Design the diffuser for a small red signal light on the front of a cleaning robot. There is one on each side, so 600 a year.

- It fills a window in a flat, upright 4 mm ABS shield. Measured out from the robot's middle and up from the floor, the window's corners are (52.8, 344.0), (62.0, 351.2), (106.3, 291.9) and (91.9, 291.9), with radii of about 2 mm.
- The left window is the mirror image of the right one.
- A self-adhesive LED strip, 56 × 5 mm and 0.6 W, sits behind it and must not show as separate dots.
- It gets wiped with wet cloths and detergent, and must not fall inward when pressed.

The window sets the outline, which leaves material, thickness and fit to choose. Opal acrylic scatters the LEDs' light and bonds to ABS. A flat outline at 600 a year is laser work, with no tool.

I make it 5 mm thick for the 4 mm shield. It then stands 0.5 mm proud in front, so a cloth doesn't leave dirt in a recess, and 0.5 mm proud behind, where the LED strip sticks flat on its back. The extra thickness also gives the light more depth to spread in.

The outline is 0.15 mm smaller than the window all round, which leaves a thin gap for adhesive. The corners have 2 mm radii to match the window. Both faces are alike, so the same piece turned over serves the other side.

The model, in CadQuery:

```python
"""Short light."""

import cadquery as cq

SHORT_LIGHT = [(53, 344), (62, 351), (106, 292), (92, 292)]
LIGHT_T = 5

light = (
    cq.Workplane("XY")
    .workplane(offset=-LIGHT_T / 2)
    .polyline(SHORT_LIGHT)
    .close()
    .extrude(LIGHT_T)
    .edges("|Z")
    .fillet(2)
)

result = light
```
